On top of a robotic thumb's swinging housing sits a nylon cap, and a short shaft on it must carry the upper bearing of the swing axis. With the cap's top face as datum, the 683 bearing (3 mm bore, 3 wide, inner ring 4.3 across) starts 0.8 above it. The cap's middle can be recessed for the shaft down to 2.3 mm, where a 5.2 mm hole goes on below. A screw head 3 mm across turns in that hole, independently of the cap, and rises to 1.7 mm below the datum. The bearing puts up to 21 N across the shaft and 7 N along it, and locates the thumb lengthwise. Twenty are needed each year.

A 3 mm journal printed in nylon with the cap would be weak and out of round, so the shaft is a separate piece of 303 stainless steel, turned and parted off in one holding so that its diameters run true.

Its foot is 6 mm across and 2.3 deep. That is wider than the 5.2 mm hole, so it lands on the ledge round it, and it gives a bond far more area than the journal would. A recess of 3.4 mm, drilled 1.2 deep into the foot, clears the turning screw head by 0.2 mm at the side and 0.6 above.

A 4.2 mm collar, 0.8 high, sets the bearing's height and touches only the inner ring. The journal measures 3.004 mm for a light press and is 3.3 long. Bending at its root is small: 21 N × 1.5 mm on 3 mm gives 12 MPa.

CAD program (CadQuery, mm):

```python
"""Upper shaft. It stands on its foot: z = 0 is the foot's underside, 2.3 mm below the cap's top face.

CAP_TOP and UPPER_BEARING are heights from another level in the thumb; only their difference, the collar's 0.8 mm, counts here.
"""

import math
import cadquery as cq

BEARING_683 = (3, 7, 3)
CAP_TOP = 15.2
UPPER_BEARING = 16
UPPER_COLLAR = 4.2
UPPER_FOOT = (6, 2.3)
UPPER_RECESS = (3.4, 1.2)
JOURNAL = BEARING_683[0] + 0.004


def blind(diameter, mouth, floor):
    """A drilled hole that ends in the drill's point."""
    r = diameter / 2
    tip = floor + math.copysign(0.6 * r, floor - mouth)
    return (
        cq.Workplane("XZ")
        .polyline([(0, mouth), (r, mouth), (r, floor), (0, tip)])
        .close()
        .revolve(360, (0, 0), (0, 1))
    )


UPPER_SHAFT_STEPS = [UPPER_FOOT, (UPPER_COLLAR, UPPER_BEARING - CAP_TOP), (JOURNAL, BEARING_683[2] + 0.3)]  # diameter, length
SHAFT_CHAMFER = 0.25


def shaft(steps):
    """A stepped shaft up from z = 0."""
    part = cq.Workplane("XY")
    for diameter, length in steps:
        part = part.circle(diameter / 2).extrude(length).faces(">Z").workplane()
    return part.end(2).edges("<Z or >Z").chamfer(SHAFT_CHAMFER)


result = shaft(UPPER_SHAFT_STEPS).cut(blind(UPPER_RECESS[0], 0, UPPER_RECESS[1]))
```
